Under each motor pod of a toy quadcopter sits a small gear pair that needs closing off from grit and grass. The same piece is what the aircraft stands on.

Datum: the rotor's axis and the ground. The pod's flat underside is at height 9. The big gear is 13.6 mm across, and its hub and shaft end at 4.7. The pinion, 3.5 mm across, stands 7.95 mm toward the body and reaches down to 5.3. Two bosses of the pod, 3.2 mm across, end at 4.2. They stand 7.5 mm toward the body and 4.8 mm to each side, with pilots for 1.4 mm screws.

The part must touch the ground under the rotor's axis. Worst load: a landing on one corner, 10 N upward there. It has to come off for cleaning. Quantity: 400,000 a year.

Cover and foot are one ABS cup, moulded with 1 mm walls in a two-part mould. Its outline is round about the gear, 8.2 mm in radius, and narrows past the pinion. The wall so passes the teeth with 0.3 mm to spare.

The floor's inside lies at 4.2, just under the gear's hub, and rests on the two bosses. Two screws through 1.7 mm holes hold it there, and it comes off with a screwdriver.

The foot is a round dimple in the floor, 5.6 mm across, that reaches the ground. It is hollow, so the wall stays even and shows no sink. A landing presses it up against the floor. Taken as a plate resting on its rim, the floor sees 3 x 10 / (2π x 1²) x (1.35 x ln(7.7 / 2.8) + 1) = 11 MPa, well within ABS. The foot's rounded edge slides over grass.

CAD program (build123d, mm):

```python
"""Gear cover."""

import math
from build123d import *

WALL = 1.0
PIN_DRAFT = 0.7
SMALL_CLEAR = 1.7
PLATE_Z = 9
GEAR_CASE = [(8.2, -8.2, 8.2), (8.2, 8.2, 8.2), (-9, 8.2, 4), (-13.4, 2.2, 3), (-13.4, -2.2, 3), (-9, -8.2, 4)]
CASE_Z, CASE_SCREW, FOOT_D = 3.2, (-7.5, 4.8), 5.6


def tan(degrees):
    return math.tan(math.radians(degrees))


def outline(corners, inset=0.0, z=0.0):
    """A level wire, counter-clockwise through corners (x, y, radius), moved in by inset."""
    points, arcs = [Vector(x, y, z) for x, y, _ in corners], []
    for k, (point, corner) in enumerate(zip(points, corners)):
        a, b = (point - points[k - 1]).normalized(), (points[(k + 1) % len(points)] - point).normalized()
        turn = math.atan2(a.cross(b).Z, a.dot(b))
        point += Vector(-a.Y - b.Y, a.X + b.X) * (inset / (1 + a.dot(b)))
        r = corner[2] and max(corner[2] - inset * math.copysign(1, turn), 0.2)
        reach = r * math.tan(abs(turn) / 2)
        arcs.append((point - a * reach, point + (b - a).normalized() * (r / math.cos(turn / 2) - r), point + b * reach))
    edges = []
    for arc, following in zip(arcs, arcs[1:] + arcs[:1]):
        if (arc[0] - arc[2]).length > 1e-6:
            edges.append(Edge.make_three_point_arc(*arc))
        if (arc[2] - following[0]).length > 1e-6:
            edges.append(Edge.make_line(arc[2], following[0]))
    return Wire(edges)


def prism(corners, z0, z1, inset=0.0, draft=0.0, edge=0.0):
    """From z0 to z1, narrowing by its draft, with an edge radius at z1."""
    if draft:
        solid = Solid.make_loft([outline(corners, inset, z0), outline(corners, inset + abs(z1 - z0) * tan(draft), z1)], ruled=True)
    else:
        solid = Solid.extrude(Face(outline(corners, inset, z0)), (0, 0, z1 - z0))
    return solid.fillet(edge, [e for e in solid.edges() if abs(e.center().Z - z1) < 1e-4]) if edge > 0.1 else solid


def peg(x, y, d, z0, z1, draft=PIN_DRAFT):
    """A boss or a core pin, d across at z0, narrowing toward z1."""
    base, length = Plane((x, y, z0), x_dir=(1, 0, 0), z_dir=(0, 0, z1 - z0)), abs(z1 - z0)
    return Solid.make_cone(d / 2, d / 2 - length * tan(draft), length, base) if draft else Solid.make_cylinder(d / 2, length, base)


def lathe(corners, x=0.0):
    """A section (radius, z, corner radius), turned about an upright axis."""
    return Solid.revolve(Plane.XZ * Face(outline(corners)), 360, Axis.Z).translate((x, 0, 0))


def cut(*solids):
    add(list(solids), mode=Mode.SUBTRACT)


def case_skin(inset=0.0):
    cup = prism(GEAR_CASE, PLATE_Z, CASE_Z + inset, inset, 1, 1.6 - inset)
    r = FOOT_D / 2 - inset
    return cup.fuse(lathe([(0, inset, 0), (r - 0.7, inset, 1.4 - inset), (r, CASE_Z + inset + 0.2, 0), (0, CASE_Z + inset + 0.2, 0)]))


with BuildPart() as cover:
    add(case_skin())
    cut(case_skin(WALL))
    cut(*(peg(CASE_SCREW[0], side * CASE_SCREW[1], SMALL_CLEAR, CASE_Z, CASE_Z + WALL, 0) for side in (1, -1)))

result = cover.part
```
